Design the output of a geared joint drive for a robot's hips and knees. It takes 120 Nm at peak, in both directions, from the planet carrier to the limb. Datum: front face of the output bearing, on the axis; forward is toward the limb.

- Crossed roller bearing: bore 50, width 8. Its inner ring must be clamped between this part and the planet carrier.
- Planet carrier, behind: three 6 mm posts on a 41 circle, ending 6 behind the datum, each with an M4 screw from behind.
- The sun gear's tip runs in a ball bearing, 9 outside and 4 wide, which this part holds from behind; the bearing's rear face lies 7.9 behind the datum.
- Limb: the floor of its 54.1 recess, 1 deep, lies 4.5 in front of the datum; six M5 screws on a 36 circle and two 3 mm dowels on the same circle, each midway between two screws, 120 degrees apart.

Four drives to a robot: 400 a year.

All seats are round and share one axis, so the flange is turned, then drilled, tapped and reamed.

The posts decide the material. Each pushes with 120 / (3 x 0.0205) = 1.95 kN on a hole wall 6 mm wide and 1.9 mm deep: 171 MPa. 7075-T6 carries that with more in hand than 6061 would.

The head is 54 mm across, which fits the limb's recess and gives the bearing's inner ring a 2 mm shoulder. The journal behind it is 50.006 mm, tight in the ring. It ends 0.1 mm short of the ring's rear face, so the carrier's screws clamp the ring and not the flange.

The post holes are 2.5 mm deep, so the posts do not bottom. The six M5 threads run right through, 12.4 mm, and the two dowel holes are press fits. In the centre, from behind, a 9.02 mm seat takes the tip bearing, with a relief beyond it for the turning shaft.

CAD program (CadQuery, mm):

```python
"""Drive A output flange. z = 0 lies 1.5 behind the brief's datum, and +z points to the limb."""

import cadquery as cq

DOWEL, DOWEL_LENGTH, DOWEL_PROUD = 3, 8, 3
PRESS = 0.02
JOURNAL_FIT = 0.006
SEAT_SLIP = 0.02                         # the rotor's bearings are pressed on their shafts only, and slide into their seats with retaining compound
LEAD_IN = 0.5
BEARINGS = {"684": (4, 9, 4)}
screw = 4
roller = (50, 66, 8)
out_circle, out_screw = 36, 5
sun_bearing = "684"
OUTPUT = 6
LIP = 1.5
SHOULDER_STEP = 4                        # a shoulder is so much wider than the bearing ring's seat
POST_SPIGOT = 2
FLANGE_SHORT = 0.1

post_d = screw + 2
post_circle = roller[0] - post_d - 3
rear = LIP - roller[2] + FLANGE_SHORT

r, head, c = (roller[0] + JOURNAL_FIT) / 2, (roller[0] + SHOULDER_STEP) / 2, LEAD_IN
_, d, width = BEARINGS[sun_bearing]
seat_r = (d + SEAT_SLIP) / 2
flange_profile = [
    (0, OUTPUT), (head - c, OUTPUT), (head, OUTPUT - c), (head, LIP), (r, LIP), (r, rear + c), (r - c, rear),
    (d / 2 + 0.3, rear), (seat_r, rear + 0.3), (seat_r, rear + width), (d / 2 - 0.8, rear + width),
    (d / 2 - 0.8, rear + width + 1), (0, rear + width + 1),
]

flange = (
    cq.Workplane("XZ")
    .polyline(flange_profile).close()
    .revolve(360, (0, 0, 0), (0, 1, 0))
    .faces(">Z").workplane(origin=(0, 0, 0))
    .polarArray(out_circle / 2, 30, 360, 6)
    .hole(out_screw)
    .faces(">Z").workplane(origin=(0, 0, 0))
    .polarArray(out_circle / 2, -60, 120, 2)
    .hole(DOWEL - PRESS, DOWEL_LENGTH - DOWEL_PROUD + 0.6)
    .faces("<Z").workplane(origin=(0, 0, 0))
    .polarArray(post_circle / 2, 0, 360, 3)
    .cboreHole(screw, post_d, POST_SPIGOT + 0.5)
)

result = flange
```
